Please design the table of a motorised lab lift. Users set glassware on it, so the face is 200 x 200 mm, flat and with nothing standing on it. It carries 10 kg and is wiped daily with water and ethanol.

It rests on two bracket flanges. From the table's centre, they cover x = 58 to 86 mm on each side and y = ±96.5. The fixing points are at x = ±64.5, y = ±79, and the brackets go on from below. Pivot hardware outside the brackets reaches x = ±95, starting about 7 mm below the flanges' contact face.

The lift is carried by hand, so keep this piece under 0.7 kg. If the lift jams under a shelf, up to 3 kN can press on the table. It may bend then, but must be replaceable on its own. Yearly number: 1,000.

A solid 6 mm plate would weigh 1.9 kg. A tray of 1.5 mm stainless 304 with a 6 mm skirt weighs about 0.5 kg and looks as thick from the side.

It is drawn rather than folded: 1,000 a year carries a draw tool, and the rounded corners have no open seams to hold dirt. The corners are R7.5 and the top edge R2.5 outside, 1 inside.

Between the flanges 116 mm is unsupported. Taken as a strip 200 wide, 98 N in the middle gives 38 MPa and about 0.3 mm of sag. At 3 kN the sheet yields, as the brief allows.

The skirt's inner face lies at 98.5, so it clears the flange ends by 2 mm. Its lower edge ends about 2.5 mm above the pivot hardware.

Four 5 mm holes take M5 clinch studs from above. Their heads press in flush, so the face stays plain, and four nuts below release the table.

CAD program (FreeCAD, mm):

```python
"""Table."""

import FreeCAD as App
import Part
from FreeCAD import Vector

TABLE, TRAY_H, TRAY_CORNER = 200, 6, 7.5
TRAY_T, TRAY_BEND = 1.5, 1
FIX_X, FIX_Y = 64.5, 79
STUD_HOLE = 5  # for M5 clinch studs
SIDES = (1, -1)
CORNERS = [(sx * FIX_X, sy * FIX_Y) for sy in (-1, 1) for sx in SIDES]


def tray_form(inset=0, depth=TRAY_H):
    """The tray as a solid block, or with an inset the room under it."""
    side = TABLE - 2 * inset
    form = Part.makeBox(side, side, depth - inset, Vector(-side / 2, -side / 2, -depth))
    middle = -(depth + inset) / 2
    uprights = [e for e in form.Edges if abs(e.CenterOfMass.z - middle) < 0.01]
    form = form.makeFillet(TRAY_CORNER - inset, uprights)
    top = [e for e in form.Edges if abs(e.CenterOfMass.z + inset) < 0.01]
    return form.makeFillet(TRAY_BEND + TRAY_T - inset, top)


hole = STUD_HOLE

outside, room = tray_form(), tray_form(TRAY_T)
piece = outside.cut(room)
for x, y in CORNERS:
    piece = piece.cut(Part.makeCylinder(hole / 2, TRAY_H + 1, Vector(x, y, -TRAY_H)))

result = piece
Part.show(result)
```
